Two identical bushes carry the ends of a 2 mm hardened pin in a steering servo, which makes 200,000 a year. Each is held in a moulded plastic part, in a round seat of 3.56 mm that is at least 1.2 mm deep; the plastic round it is about 6 mm across at its narrowest. Measured from the mouth of the seat, the pin reaches 1.2 mm in, and the end face of a spur gear that runs on the pin turns 0.4 to 0.45 mm out. At one end of the pin that face is steel, at up to 250 rpm; at the other it is a steel pinion flush in a brass wheel, at up to 4500 rpm. The bush must keep that gear off the plastic. When the servo stalls, the more heavily loaded bush takes 135 N sideways; the pin then hardly turns. Grease is put in once, at assembly, and play here adds to the steering's lost motion.

Steel running slowly in grease under a sideways load suits a plain brass bush, turned from bar in one go.

The body is 3.6 mm across and 1.1 mm long, knurled to grip the 3.56 mm seat. A chamfer at its end leads it in. The body ends 0.1 mm short of the shallowest seat's floor: at the full 1.2 mm, a slightly long one, or plastic shaved off by the knurl, would hold the flange off the seat's mouth, and the gear has as little as 0.05 mm to spare there. The pin's 0.2 mm end chamfer starts 1 mm in, so no loaded length is lost.

A flange of 4.4 x 0.35 mm stops it at the seat's mouth and gives the gear a brass face to run on, with 0.05 to 0.1 mm left between them. The faster gear rubs it at about 1 m/s at most, but spur teeth give no end thrust, so the grease is enough. It also lengthens the bore, to 1.45 mm. Less the chamfers on bush and pin, about 1.25 mm carries load: 135 / (2 x 1.25) = 54 MPa. That is high for steady running but fair for brief, nearly still stalls.

The bore is reamed to 2.01 mm, only 0.01 mm over the pin, to keep the steering tight.

The part in CadQuery (millimetres):

```python
"""Bush."""

import cadquery as cq

EDGE_BREAK = 0.1  # on gears and bushes
MIDDLE_PIN_D = 2  # the hardened pin; at a stall, gear teeth push it sideways with 225 N, which the two bushes share
BUSH_PLAY = 0.01
BUSH_D = 3.6  # knurled; the knurl is drawn plain
BUSH_L = 1.1  # 0.1 short of the shallowest seat's floor, so that the flange seats first
BUSH_FLANGE_D = 4.4
BUSH_FLANGE_T = 0.35


def turned(points):
    """The half section of a turned piece, from (diameter, z) corners."""
    return cq.Workplane("XZ").polyline([(d / 2, z) for d, z in points]).close()


def bush_profile():
    """From the body's end to the flange's face; z = 0 is the flange's seat."""
    return [(BUSH_D - 4 * EDGE_BREAK, -BUSH_L), (BUSH_D, 2 * EDGE_BREAK - BUSH_L), (BUSH_D, 0), (BUSH_FLANGE_D, 0), (BUSH_FLANGE_D, BUSH_FLANGE_T)]


pin_d = MIDDLE_PIN_D
profile = bush_profile()

bore = pin_d + BUSH_PLAY
mouth = [(bore + 2 * EDGE_BREAK, BUSH_FLANGE_T), (bore, BUSH_FLANGE_T - EDGE_BREAK)]

result = turned([(bore, profile[0][1]), *profile, *mouth]).revolve(360, (0, 0, 0), (0, 1, 0))
```
